Needed at 3,000 a year, this part is the span between the shoulder and elbow fittings of a robot arm, whose shoulders stand 241.3 mm apart. Each fitting enters it with a spigot 83.08 mm across and 25 mm long, which has a radial M3 thread 8 mm from its shoulder, both on one line along the arm; power and data wires run through the middle. It carries up to 150 N·m in bending or twist, should bend little under it, and is seen and touched by people working beside the arm.

For bending and twist together, a round tube gives the most stiffness for its weight. I take a stock size in drawn 6061, 88.9 mm outside with a 3.175 mm wall, so only the ends need machining.

Both ends are bored to 83.2 mm for a depth of 26 mm. This leaves 0.06 mm all round the spigots for adhesive, and makes both seats true to size, which the drawn bore isn't. The wall there is still 2.85 mm. At 150 N·m it sees 150,000 × 44.45 / 714,000 = 9 MPa, so stiffness rules and not strength. Under the same moment the tube's ends tilt by 150,000 × 241 / (69,000 × 786,000) = 0.0007 rad.

A 3.2 mm hole at each end lets a lock screw through into the spigot, as a second hold beside the bond. Anodising gives a clean, hard skin without paint.

The model, in CadQuery:

```python
"""Upper arm tube."""

import cadquery as cq

UPPER_ARM = 425
UPPER_OFFSET = 135.85
LEAD_IN = 0.5
LARGE_OUT = 70
LARGE_SIDE = UPPER_OFFSET - LARGE_OUT

TUBE_D = 88.9
TUBE_WALL = 3.175
TUBE_SEAT = 41.6
TUBE_SOCKET = 25
SHOULDER_END_LENGTH = 36
ELBOW_END_LENGTH = 16
LOCK_SCREW_AT = 8
LOCK_HOLE_D = 3.2
TUBE_LENGTH = UPPER_ARM - 2 * LARGE_SIDE - SHOULDER_END_LENGTH - ELBOW_END_LENGTH
TUBE_LOCKS = (LOCK_SCREW_AT, TUBE_LENGTH - LOCK_SCREW_AT)

outer, inner = TUBE_D / 2, TUBE_D / 2 - TUBE_WALL

tube_section = [
    (TUBE_SEAT, LEAD_IN),
    (TUBE_SEAT + LEAD_IN, 0),
    (outer, 0),
    (outer, TUBE_LENGTH),
    (TUBE_SEAT + LEAD_IN, TUBE_LENGTH),
    (TUBE_SEAT, TUBE_LENGTH - LEAD_IN),
    (TUBE_SEAT, TUBE_LENGTH - TUBE_SOCKET - 1),
    (inner, TUBE_LENGTH - TUBE_SOCKET - 2),
    (inner, TUBE_SOCKET + 2),
    (TUBE_SEAT, TUBE_SOCKET + 1),
]

tube = cq.Workplane("XZ").polyline(tube_section).close().revolve(360, (0, 0), (0, 1))

# lock screw holes, through the wall on the -Y side only
lock_holes = (
    cq.Workplane("XZ", origin=(0, -outer, 0))
    .pushPoints([(0, z) for z in TUBE_LOCKS])
    .circle(LOCK_HOLE_D / 2)
    .extrude(-2 * TUBE_WALL)
)

result = tube.cut(lock_holes)
```
